A robot's base has a round service opening underneath, 144 mm across, shut by a flat 3 mm plate. I need the seal between them. Round the opening the base has a recess 154 mm in diameter. The plate seats on metal outside that recess, drawn down by six M4 screws on a 162 mm circle, which leaves a gap of exactly 1 mm over the recess floor. Coolant runs down the base and collects under it; the arm is rated IP65. The plate comes off whenever someone unplugs the first motor, so the seal has to survive being opened. We build 3,000 robots a year, one seal in each.

The gap is fixed at 1 mm by metal contact, so the seal only has to be soft enough to fill it without bending a 3 mm plate between six screws. Closed-cell foam does that. It has to be nitrile rubber (NBR), because the oil in coolant swells EPDM foam. It is 1.5 mm thick when free, so the plate squeezes it by a third.

The ring is 153.6 mm outside, which leaves 0.2 mm all round to drop it into the 154 mm recess. Inside it is 146 mm, so its edge stays 1 mm back from the 144 mm opening and does not hang into it. That leaves a band 3.8 mm wide.

The screws lie outside the recess, so the ring needs no holes. It is a plain flat shape, cut from sheet with a steel-rule die.

The part in CadQuery (millimetres):

```python
"""Bottom gasket."""

import cadquery as cq

GASKET = 1.5

BOTTOM_OPENING = 144
BOTTOM_GASKET_D = 154

result = (
    cq.Workplane("XY")
    .circle(BOTTOM_GASKET_D / 2 - 0.2)
    .circle(BOTTOM_OPENING / 2 + 1)
    .extrude(GASKET)
)
```
